- Purpose: feeds two branch breakers, one on each side, from one of three parallel live bars.
- Origin: on the middle bar's centreline, at the bars' front face. x across, z forward, mm.
- Bars: 20 wide at x = -35, 0 and 35. This link joins the one at x = -35 by an M5 screw, and must also serve the bar at x = 35 when turned half round.
- Breaker clamps: each takes a pin 5 wide, 1.5 thick and 13.5 long. The pins end at x = ±90, with their back face at z = 0.
- Other phases: similar links lie 17.8 above and below. Their screws, with washers, are 10 across and reach z = 7.4.
- Air between phases: 5.5 at least.
- Current: up to 32 A to each breaker.
- Volume: 10,500 a year.

The breaker's pin fixes the thickness, so I blank the whole link from 1.5 mm copper. At 10,500 a year a progressive die pays, and it forms the bends in the same strip.

From its pad the link climbs 8 in ramps 10 long, passes over the two foreign bars and comes down again to the pins. That leaves 8 of air over the bars. The arms are 9 wide, which leaves 8.8 to the next link and carries 32 / 13.5 = 2.4 A/mm²; the pins carry 4.3. The pad is 14 square with a 5.5 hole, so that the M5 screw's washer bears fully. Inside bend radii are one thickness, and the pins' corners are rounded by 2 to find the clamps.

The long arm is weak until its breaker holds it. A push of 6 N on the tip, 118 from the pad, gives about 210 MPa, where half-hard copper bends for good.

The part in build123d (millimetres):

```python
"""Outer strap."""

from build123d import *

T = 1.5
POLE_PITCH = 35
STRAP_T, STRAP_W, STRAP_RISE, STRAP_RAMP, STRAP_KNEE, STRAP_CORNER = 1.5, 9, 8, 10, 62, 0.8
PAD_L = 14
PAD_W = 14
PAD_FLAT = 18
PAD_HOLE = 5.5
TIP_W = 5
TIP_L = 13.5
TIP_R = 2
TIP_X = 90


def mirrored(half):
    return [(-u, v) for u, v in reversed(half)] + half


def strap_line(pad_x):
    """A strap lies on its own bar at pad_x and arches over the others."""
    low, high, foot = STRAP_T / 2, STRAP_T / 2 + STRAP_RISE, PAD_FLAT / 2
    ends = mirrored([(STRAP_KNEE, high), (STRAP_KNEE + STRAP_RAMP, low), (TIP_X, low)])
    dip = mirrored([(foot, low), (foot + STRAP_RAMP, high)])
    return ends[:3] + [(pad_x + x, z) for x, z in dip] + ends[3:]


def folded(line, width, t=T, plane=Plane.XZ):
    """A strip bent along its middle line."""
    with BuildPart() as strip:
        with BuildSketch(plane):
            with BuildLine():
                FilletPolyline(*line, radius=1.5 * t)
            trace(line_width=t)
        extrude(amount=width / 2, both=True)
    return strip.part


pad_x = -POLE_PITCH

with BuildPart() as strap:
    add(folded(strap_line(pad_x), 2 * PAD_W, STRAP_T))
    with BuildSketch() as outline:
        RectangleRounded(2 * TIP_X, TIP_W, TIP_R)
        Rectangle(2 * (TIP_X - TIP_L), STRAP_W)
        with Locations((pad_x, 0)):
            Rectangle(PAD_L, PAD_W)
        fillet([v for v in outline.vertices() if abs(v.X) < TIP_X - TIP_L / 2 and abs(v.Y) < PAD_W / 2 - 1], STRAP_CORNER)
    extrude(amount=2 * STRAP_RISE, both=True, mode=Mode.INTERSECT)
    with Locations((pad_x, 0)):
        Hole(PAD_HOLE / 2)

result = strap.part
```
